The lower arm of a sewer camera's fork must carry one pivot of the panning head, lead its wires and shield its lens from the pipe. Measured from the pan axis, with the camera looking forward, the barrel's flat runs from a step 117.3 mm behind it to 53 mm behind it and has M3 threads 73 and 106 mm behind, 22 mm either side, and a 10 mm wire hole 67 mm behind; the head turns 1 mm above the arm on a hollow 14 mm press-in pin, its closed front reaches 34.5 mm forward, and a 3 mm stop pin stands 21.5 mm ahead. A cover below, of the same outline, hides the wires and is held by M3 screws 22 mm either side, 40 and 7 mm behind, and 18 mm either side, 31 mm ahead; a blow of 150 N may land on the tip, at up to 50 m depth, and 120 are needed a year.

I make the arm a separate plate so that the head can enter the fork from below. It is milled from 6061-T6, 6 mm thick and 64 mm wide, and clear anodised.

Its round nose ends 51 mm ahead of the pan axis, so the pipe meets it 16.5 mm before the lens. 150 N there, 104 mm from the barrel's edge, is 15.6 N m. Over 384 mm³ that gives 41 MPa, before counting any help from the cover.

The 14 mm hole for the pivot and the 3 mm hole for the stop pin are reamed from the same face, since their distance decides where the pin meets the turning head.

Four clearance holes let long screws run through cover and plate into the barrel. The cover's other six screws have threads in the plate itself. Wires come down through a 10 mm hole, and a groove 1.5 mm deep round it takes an O-ring against the barrel.

The model, in FreeCAD:

```python
"""Guard rail. x: left, y: up, z: forward. The origin lies on the barrel's axis, 203 mm behind the pan axis."""

import FreeCAD as App
import Part
from FreeCAD import Vector

NY = Vector(0, -1, 0)
SIDES = (1, -1)


def mirrored(*points):
    return [(s * p[0], *p[1:]) for p in points for s in SIDES]


PAN_AT = 203
FORK_HALF = 31
GUARD_BACK = 86
GUARD_NOSE = 222
GUARD_HALF = 32
GUARD_T = 6
WIRE_HOLE = 136
GUARD_LONG_SCREWS = mirrored((22, 97), (22, 130))
GUARD_SHORT_SCREWS = mirrored((22, 163), (22, 196), (18, 234))
PAN_STOP_R = 21.5
CLEARANCE = {1.6: 1.8, 2: 2.4, 2.5: 2.9, 3: 3.4, 4: 4.5, 5: 5.5, 6: 6.6}


def drilled(points, way, d, depth):
    return [Part.makeCylinder(d / 2, depth + 2, p - way, way) for p in points]


def tapped(points, way, m, depth):
    return drilled(points, way, m, depth)


def on_y(points, y):
    return [Vector(x, y, z) for x, z in points]


def seal_groove(point, way, d):
    outer = Part.makeCylinder(d / 2 + 4.15, 1.5, point, way)
    inner = Part.makeCylinder(d / 2 + 1.45, 1.5, point, way)
    return outer.cut(inner)


def guard_plan(y):
    sides = Part.makePolygon(on_y([
        (-GUARD_HALF, GUARD_NOSE),
        (-GUARD_HALF, GUARD_BACK),
        (GUARD_HALF, GUARD_BACK),
        (GUARD_HALF, GUARD_NOSE),
    ], y))
    nose = Part.Arc(
        Vector(GUARD_HALF, y, GUARD_NOSE),
        Vector(0, y, GUARD_NOSE + GUARD_HALF),
        Vector(-GUARD_HALF, y, GUARD_NOSE),
    )
    return Part.Face(Part.Wire(sides.Edges + [nose.toShape()]))


top = -FORK_HALF
part = guard_plan(top).extrude(NY * GUARD_T)

cuts = [seal_groove(Vector(0, top, WIRE_HOLE), NY, 10)]
cuts += drilled([Vector(0, top, WIRE_HOLE)], NY, 10, GUARD_T)
cuts += drilled([Vector(0, top, PAN_AT)], NY, 14, GUARD_T)
cuts += drilled([Vector(0, top, PAN_AT + PAN_STOP_R)], NY, 3, GUARD_T)
cuts += drilled(on_y(GUARD_LONG_SCREWS, top), NY, CLEARANCE[3], GUARD_T)
cuts += tapped(on_y(GUARD_SHORT_SCREWS, top), NY, 3, GUARD_T)

result = part.cut(cuts)
Part.show(result)
```
